Armour for the front of a standing figure's right thigh has to hang on a leaning steel tube, 30 in diameter, that may not be drilled. Take the tube's lower end as datum, with x toward the other leg, y to the back and z up: its upper end is at (27, 25, 355), the rear half of the armour meets this one in the plane y = 9.15, and that half's 2.9 tapping screws come 7 forward of it, 24 to each side of the tube at z = 70 and 190. A knee cover 48 wide rises to z = 36 in front, the hip guard's lower edge runs from (-88, 284) to (-3, 366) in x and z, a liner that carries the inner thigh up to the pelvis is bonded to this piece along the line from (-3, 360) to (77, 220), the fixed pelvis armour must not be touched, and no piece may be longer than 400; 100 are made a year.

The piece is a sculpted half shell that grips a tube leaning in two directions. It is printed in nylon powder and painted, with a 3 mm wall, and at 378 long it stays in one piece.

Two ribs, 6 thick, carry bores along the tube's own slant. Because the tube leans, its axis lies about 4 in front of the seam at the lower rib and 4 behind it at the upper. The lower rib would close behind the tube's widest point and could not be pushed on, so both jaws are opened to 32 toward the seam.

The posts for the screws stop 0.6 short of the seam, so that the ribs clamp before the posts meet. The shell's edge stops 1.2 short and leaves a shadow line. A rounded arch clears the knee cover, the top edge runs 6 below the hip guard, and the inner side ends at the liner, clear of the pelvis: the cut that would keep it 2 away takes nothing off. Panel grooves are at most 1.5 deep, half the wall.

The part in build123d (millimetres):

```python
"""Right thigh front, drawn where it stands in the figure: z = 0 is the floor, and the tube's lower end is at (-117, -30, 580)."""

import math
from bisect import bisect
from functools import cache
from itertools import accumulate
from build123d import *
from build123d import SkipClean

ADD = Mode.ADD
CUT = Mode.SUBTRACT
LEFT = (1, 0, 0)
BACK = (0, 1, 0)
UP = (0, 0, 1)
SIDES = {"right": -1, "left": 1}
ALONG = {"x": LEFT, "y": BACK, "z": UP}
FAR = 2000
HIP_X, HIP_Y, HIP_Z = 90, -5, 945
KNEE_Z = 550
KNEE_H = 60
ANKLE_Z = 125
KNEES = {"right": (-117, -30), "left": (161, 0)}
ANKLES = {"right": (-146, -28), "left": (257, 26)}
TUBE_D = 30
PLATE_T = 10
LEG_WALL = 3
CLEAR = {2: 2.4, 2.5: 2.9, 3: 3.4, 4: 4.5, 5: 5.5, 6: 6.6, 8: 9}
WALL = 2.5
POST_D = 9
POST_FLOOR = 2.5
HEAD_BORE = 6.2
PILOT = 2.3
SEAM = 1.2
CLAMP_DRAW = 0.6  # a limb shell's screw posts stop short of each other, so that its ribs squeeze the limb
LINE_DEPTH, LINE_W = 1, 6  # of the panel lines and sunk panels in the armour
THIGHS = {
    "right": [(562, -158, -69, -80, 20, 2.4), (620, -158, -68, -85, 25, 2.3), (690, -162, -64, -91, 36, 2.2), (755, -177, -58, -98, 50, 2.2), (820, -190, -52, -103, 62, 2.2),
              (875, -189, -48, -104, 72, 2.2), (950, -174, -44, -98, 80, 2.3), (1016, -151, -44, -84, 70, 2.5), (1050, -138, -44, -72, 58, 2.7), (1086, -121, -44, -58, 44, 3)],
    "left": [(556, 111, 199, -50, 50, 2.4), (612, 95, 189, -58, 52, 2.3), (680, 75, 185, -70, 58, 2.2), (747, 52, 188, -83, 66, 2.2), (814, 33, 191, -93, 74, 2.2),
             (860, 26, 186, -97, 80, 2.2), (947, 30, 174, -95, 84, 2.3), (1013, 42, 158, -82, 72, 2.5), (1048, 48, 147, -70, 60, 2.7), (1082, 52, 133, -56, 46, 3)],
}
THIGH_TOPS = {"right": [(-205, 858), (-120, 940), (-40, 800)], "left": [(205, 846), (93, 922), (20, 775)]}  # outer end, peak, inner end
THIGH_LINE = [(-58, 890), (-62, 790), (2, 682)]  # y from the seam, z: the groove round the inner thigh's panel
PELVIS = [(868, -24, 24, -60, 50, 2.4), (890, -62, 62, -76, 72, 2.4), (915, -116, 116, -84, 86, 2.6), (935, -135, 135, -88, 92, 2.8), (965, -135, 135, -88, 92, 2.8),
          (1000, -112, 112, -87, 84, 2.6), (1030, -97, 97, -83, 74, 2.5), (1060, -91, 91, -72, 66, 2.5), (1086, -88, 88, -66, 64, 2.5)]
HERE = Location()


def spot(x, y, z, way=UP, across=None):
    """A place whose z axis points along way."""
    return Plane((x, y, z), across or (BACK if abs(way[0]) > 0.9 else LEFT), way).location


def lift(z):
    return Pos(0, 0, z)


def both(half):
    """A whole outline from its half."""
    return half + [(-x, z) for x, z in half[::-1] if x]


def each(places):
    return places if isinstance(places, list) else [places]


def block(x0, x1, y0, y1, z0, z1, mode=ADD, at=HERE):
    with Locations(*(p * Pos((x0 + x1) / 2, (y0 + y1) / 2, (z0 + z1) / 2) for p in each(at))):
        Box(abs(x1 - x0), abs(y1 - y0), abs(z1 - z0), mode=mode)


def boss(d, z0, z1, at=HERE, mode=ADD):
    with Locations(*(p * lift((z0 + z1) / 2) for p in each(at))):
        Cylinder(d / 2, abs(z1 - z0), mode=mode)


def bore(d, z0, z1, at=HERE):
    boss(d, z0, z1, at, CUT)


def plane_of(axis, level):
    """The sketch plane across an axis: (y, z), (x, z) or (x, y)."""
    return {"x": Plane.YZ.offset(level), "y": Plane.XZ.offset(-level), "z": Plane.XY.offset(level)}[axis]


def pad(axis, a, b, outline, mode=ADD, r=0):
    """An outline, with corners of radius r, extruded from a to b."""
    with BuildSketch(plane_of(axis, a)) as sketch:
        area = sum(p[0] * q[1] - p[1] * q[0] for p, q in zip(outline, outline[1:] + outline[:1]))
        Polygon(*(outline if area > 0 else outline[::-1]), align=None)
        if r:
            fillet(sketch.vertices(), r)
    extrude(sketch.sketch, b - a, dir=ALONG[axis], mode=mode)


def oblong(u0, u1, v0, v1):
    return [(u0, v0), (u1, v0), (u1, v1), (u0, v1)]


def screw_seats(at, reach=150):
    bore(CLEAR[3], -1, POST_FLOOR, at)
    bore(HEAD_BORE, POST_FLOOR, reach, at)


def pilots(at, d=PILOT, depth=8):
    bore(d, -depth, 0.5, at)


def even(rows, step):
    """Rows at even steps, on curves that pass through the given ones and never overshoot them."""
    flat = [(*r[:5], *(r[5] if isinstance(r[5], tuple) else (r[5], r[5]))) for r in rows]
    gaps = [math.hypot(b[0] - a[0], max(abs(v - u) for u, v in zip(a[1:5], b[1:5]))) for a, b in zip(flat, flat[1:])]
    rates = [[(v - u) / h for u, v in zip(a, b)] for a, b, h in zip(flat, flat[1:], gaps)]
    slopes = [rates[0], *([2 * p * q / (p + q) if p * q > 0 else 0 for p, q in zip(a, b)] for a, b in zip(rates, rates[1:])), rates[-1]]
    run, out = [0, *accumulate(gaps)], []
    count = max(round(run[-1] / step), 4)
    for i in range(count + 1):
        k = min(bisect(run, i * run[-1] / count) - 1, len(gaps) - 1)
        t, h = (i * run[-1] / count - run[k]) / gaps[k], gaps[k]
        out.append([(1 + 2 * t) * (1 - t) ** 2 * a + t * (1 - t) ** 2 * h * p + t * t * (3 - 2 * t) * b + t * t * (t - 1) * h * q
                    for a, b, p, q in zip(flat[k], flat[k + 1], slopes[k], slopes[k + 1])])
    return out


def girth(row, count, form, crowd, ripple):
    """Points round one row, from the middle of the back; crowd draws them toward the front."""
    z, x0, x1, y0, y1, front, back = row
    points = []
    for k in range(count):
        t = 2 * math.pi * k / count
        t += crowd * math.sin(t)
        u, v = -math.sin(t), math.cos(t)
        n = back if v > 0 else front
        r = (abs(u) ** n + abs(v) ** n) ** (-1 / n) * (1 + ripple * (-1) ** k * (1 + 0.6 * math.sin(7 * t)))
        x, y = (x0 + x1 + (x1 - x0) * r * u) / 2, (y0 + y1 + (y1 - y0) * r * v) / 2
        rise = sum(h * math.exp(-((x - a) / w) ** 2 - ((z - c) / tall) ** 2) for a, c, w, tall, h in form)
        points.append(Vector(x, y - rise * min(max(-2 * v, 0), 1), z))
    return points


def body(rows, wall=0, ends=(-1, -1), form=(), step=22, count=20, crowd=0, ripple=0, bend=0):
    """A smooth solid through rows. With a wall, the room inside it; ends: how far that stops short of the bottom and the top; bend turns what lies below z = 0 about x."""
    rings = [girth(row, count, form, crowd, ripple) for row in even(rows, step)]
    if wall:
        inner = []
        for j, ring in enumerate(rings):
            below, above = rings[max(j - 1, 0)], rings[min(j + 1, len(rings) - 1)]
            shift = ends[0] if j == 0 else -ends[1] if j == len(rings) - 1 else 0
            inner.append([])
            for k, p in enumerate(ring):
                out = (ring[(k + 1) % count] - ring[k - 1]).cross(Vector(UP)).normalized()
                slope = (above[k] - below[k]).dot(out) / (above[k].Z - below[k].Z)
                inner[-1].append(p + out * (slope * shift - wall * min(math.hypot(1, slope), 2.6)) + Vector(0, 0, shift))
        rings = inner
    if bend:
        rings = [[p.rotate(Axis.X, bend * min(max(0.5 - p.Z / 32, 0), 1)) for p in ring] for ring in rings]
    return Solid.make_loft([Wire([Edge.make_spline(ring, periodic=True, parameters=list(range(count + 1)))]) for ring in rings])


def sunken(floor, axis, a, b, outline, r=0):
    """What a panel line or a sunk panel takes out of a shell: its outline, down to a smaller body."""
    with BuildPart() as cutter:
        pad(axis, a, b, outline, r=r)
        add(floor, mode=CUT)
    return cutter.part


def panel_line(floor, axis, a, b, path, width):
    """What a groove along a curve takes out of a shell."""
    with BuildPart() as cutter:
        with BuildSketch(plane_of(axis, a)):
            with BuildLine(mode=Mode.PRIVATE):
                curve = ThreePointArc(*path)
            SlotArc(curve, width)
        extrude(amount=b - a, dir=ALONG[axis])
        add(floor, mode=CUT)
    return cutter.part


def leg_line(side, part):
    """The lower and the upper end of a leg tube."""
    if part == "shin":
        return Vector(*ANKLES[side], ANKLE_Z), Vector(*KNEES[side], KNEE_Z - KNEE_H / 2)
    return Vector(*KNEES[side], KNEE_Z + KNEE_H / 2), Vector(SIDES[side] * HIP_X, HIP_Y, HIP_Z - PLATE_T)


def tube_place(side, part):
    a, b = leg_line(side, part)
    return Plane(a, Vector(UP).cross(b - a).cross(b - a), b - a).location


THIGH_RIBS = (650, 770)
RIB_T = 6


def on_thigh_tube(side, z):
    a, b = leg_line(side, "thigh")
    return a + (b - a) * ((z - a.Z) / (b.Z - a.Z))


def thigh_split(side):
    return on_thigh_tube(side, sum(THIGH_RIBS) / 2).Y


def thigh_fixes(side):
    return [spot(on_thigh_tube(side, z).X + x, thigh_split(side), z, BACK) for z in THIGH_RIBS for x in (-24, 24)]


@cache
def thigh_skin(side, wall=0):
    return body(THIGHS[side], wall, step=28)


@cache
def pelvis_skin(wall=0):
    return body(PELVIS, wall, (WALL if wall > 0 else -2, -1), step=16, count=24)


@cache
def thigh(side):
    outer, peak, inner = THIGH_TOPS[side]
    low, seam = THIGHS[side][0][0], thigh_split(side)
    with BuildPart() as room:
        add(thigh_skin(side, LEG_WALL))
        for z in THIGH_RIBS:
            block(-FAR, FAR, seam - 28, seam + 28, z - RIB_T / 2, z + RIB_T / 2, CUT)
        bore(POST_D, -12, 120, thigh_fixes(side))
    with BuildPart() as shell:
        add(thigh_skin(side))
        add(room.part, mode=CUT)
        pad("y", -150, 150, [outer, peak, inner, (inner[0], 1100), (outer[0], 1100)], CUT)
        add(sunken(thigh_skin(side, LINE_DEPTH), "x", 0, outer[0], oblong(seam - LINE_W / 2, seam + LINE_W / 2, low - 5, HIP_Z)), mode=CUT)
        add(panel_line(thigh_skin(side, 1.5 * LINE_DEPTH), "x", 0, SIDES[side] * 112, [(seam + y, z) for y, z in THIGH_LINE], LINE_W - 2), mode=CUT)
        bore(TUBE_D, 0, 300, tube_place(side, "thigh"))
        for z in THIGH_RIBS:  # the ribs' jaws open toward the seam
            at = on_thigh_tube(side, z)
            block(at.X - TUBE_D / 2 - 1, at.X + TUBE_D / 2 + 1, at.Y - 6, at.Y + 6, z - RIB_T, z + RIB_T, CUT)
        arch = [(KNEES[side][0] - 3 * SIDES[side] + x, low + z) for x, z in both([(38, -20), (36, 30), (18, 58)])]
        pad("y", -150, seam - 20, arch, CUT, r=14)
        add(pelvis_skin(-2), mode=CUT)
    return shell.part


shell = thigh("right")
y = thigh_split("right")
sign = -1
fixes = thigh_fixes("right")

with BuildPart() as half, SkipClean():
    add(shell)
    block(-FAR, FAR, y + sign * SEAM, y - sign * FAR, -FAR, FAR, CUT)
    if Plane(fixes[0]).z_dir.Y * sign > 0:
        boss(POST_D - 2, 0, SEAM + 0.5, fixes)
        screw_seats(fixes)
    else:
        boss(POST_D - 2, -SEAM - 0.5, -CLAMP_DRAW, fixes)
        pilots(fixes)

result = half.part
```
